Five brass contact sleeves stand in a carrier inside a 480 V, 30 A cord connector. This part shuts them in from behind, stops them turning and walls them apart. We need 20,000 a year.

The datum is the rear end of the front housing's spigot, 50 mm outside and 45.5 mm in the bore. Forward is positive.

- Sleeves: on a 30.3 mm circle, 72 degrees apart, earth at 7 o'clock. They end at -15 mm and are 11 mm across, earth 13 mm. Each has an outward flat 3 mm long, 4 mm from its axis. Conductors up to 5 mm enter 1.5 mm inward of that axis.
- Terminal screws: M4, already fitted, pointing outward at -8.8 and -2.8 mm, up to 24.2 mm from the connector's axis.
- Carrier: a central 8.8 mm post ends at +17.5 mm, with a 3.6 mm pilot hole. Tubes round the sleeves start at +21.5 mm.
- Rear housing: slides over; its bore tapers from 51 mm at the datum to 50.6 mm at -18.4 mm.
- O-ring: sits on the spigot and must not slip off rearward.

Plugs push or pull the contacts with up to 150 N.

One central screw can hold everything, because the carrier's post is within reach from behind. The cover is a cup whose rim bears on the spigot, with a central tube that takes the screw's head on a 2.5 mm web. The web stops 0.3 mm short of the post, so the screw clamps the rim and not the post. At 150 N the rim carries 150 / 260 mm² = 0.6 MPa. It stands 0.3 mm proud of the spigot and so keeps the O-ring on.

Five ribs, 2.4 mm thick at the floor, tie tube to wall and separate the sleeves. They run 6 mm past the start of the carrier's tubes, so no straight path crosses that joint.

Each sleeve's end sits in a D-shaped pocket 2.4 mm deep, whose flat stops it turning and keeps its screws facing outward. A 45 degree funnel leads it in. Slots open at the rim let the fitted screws pass; they narrow from 7 to 5 mm and turn each sleeve into line.

Injection-moulded PA6-GF30 V0 gives a stiff, flame-retardant insulator, with draft on ribs and pockets.

CAD program (CadQuery, mm):

```python
"""Terminal cover.

Z points forward along the connector's axis, and 12 o'clock, seen from the front, is +Y.
The brief's datum, the rear end of the spigot, lies at z = -5.5 (-SPIGOT_L).
"""

from math import radians, tan
import cadquery as cq

DRAFT = 0.5
PLAY = 0.2
PITCH_R, EARTH_ANGLE, POLES = 30.3 / 2, 240, 5
PHASE_PIN = 6
EARTH_PIN = 8
EARTH, NEUTRAL, PHASE = (EARTH_PIN, 8.5), (PHASE_PIN, 16.5), (PHASE_PIN, 18.5)  # pin and entry: they make in this order
CONTACTS = [(EARTH_ANGLE - k * 360 / POLES, *kind) for k, kind in enumerate((EARTH, PHASE, PHASE, PHASE, NEUTRAL))]
SPIGOT_L = 5.5
THROAT_R = 22.8
SHOULDER_Z = 16
POST_R = 4.4
POST_Z = 12
COVER_R, COVER_END_T, POCKET_L, FUNNEL, BARRIER_Z = 25.3, 3.6, 2.4, 0.9, 22
TERMINAL_Z = -20.5
FLAT_X = 4
WIRE_OFFSET = 1.5
WIRE_MOUTH = 6.8
SCREW_STATIONS = (6.2, 12.2)
FINGER_T = 1.2
SHOULDER_STEP = 1.3
POST_GAP = 0.3  # so that the screw clamps the cover's rim and the carrier's on the front housing
COVER_SCREW_Z = POST_Z - POST_GAP - 2.5
COVER_Z = TERMINAL_Z - PLAY + POCKET_L - COVER_END_T


def turned(*profile):
    """A profile of (r, z) revolved about Z."""
    return cq.Workplane("XZ").polyline(profile).close().revolve(360, (0, 0, 0), (0, 1, 0))


def cone(r, z0, z1, draft=DRAFT):
    """A round of radius r at z0 that narrows toward z1."""
    return turned((0, z0), (r, z0), (r - abs(z1 - z0) * tan(radians(draft)), z1), (0, z1))


def block(x0, x1, y0, y1, z0, z1, draft=DRAFT):
    """A rectangle at z0 that narrows toward z1."""
    body = (
        cq.Workplane("XY")
        .center((x0 + x1) / 2, (y0 + y1) / 2)
        .rect(x1 - x0, y1 - y0)
        .extrude(abs(z1 - z0), taper=draft)
    )
    if z1 < z0:
        body = body.mirror("XY")
    return body.translate((0, 0, z0))


def screw_slot():
    """The way to a terminal's screws, from the sleeve's axis outward; its wide mouth turns the sleeve into line."""
    return block(5, 12, -3.5, 3.5, -SPIGOT_L, TERMINAL_Z + SCREW_STATIONS[0] - 2.8, draft=5)


def terminal_pocket(pin, out, z0, z1, draft=DRAFT):
    return cone(terminal_r(pin) + out, z0, z1, draft).intersect(
        block(-12, FLAT_X + out, -12, 12, z0, z1, draft=draft)
    )


def terminal_r(pin):
    return pin / 2 + FINGER_T + SHOULDER_STEP


# shuts the sleeves in, walls them apart and bears on the housing's spigot
floor, inner, wire = COVER_Z + COVER_END_T, THROAT_R - 0.5, WIRE_MOUTH / 2 - PLAY
cover = (
    cone(COVER_R, -SPIGOT_L, COVER_Z)
    .faces("<Z").edges().fillet(1)
    .cut(cone(inner + 0.15, -SPIGOT_L, floor, 1))
    .union(cone(POST_R + 2.4, floor, SHOULDER_Z - PLAY))
)
barrier = block(POST_R + 0.7, inner + 0.3, -1.2, 1.2, floor, BARRIER_Z)
for k in range(POLES):
    cover = cover.union(barrier.rotate((0, 0, 0), (0, 0, 1), EARTH_ANGLE + (k + 0.5) * 360 / POLES))
cover = (
    cover
    .cut(cone(POST_R + 0.25, SHOULDER_Z, POST_Z - POST_GAP))
    .cut(cone(POST_R + 0.4, COVER_Z, COVER_SCREW_Z))
    .cut(cone(4.5 / 2, COVER_Z, POST_Z, 0))
)
wire_hole = turned(
    (0, COVER_Z), (wire + 0.7, COVER_Z), (wire, COVER_Z + 0.7), (wire, floor), (0, floor)
).translate((-WIRE_OFFSET, 0, 0))
for angle, pin, _ in CONTACTS:
    for tool in (
        terminal_pocket(pin, PLAY, floor, floor - POCKET_L),
        terminal_pocket(pin, PLAY + FUNNEL, floor, floor - POCKET_L, 45),
        wire_hole,
        screw_slot(),
    ):
        cover = cover.cut(tool.translate((PITCH_R, 0, 0)).rotate((0, 0, 0), (0, 0, 1), angle))

result = cover
```
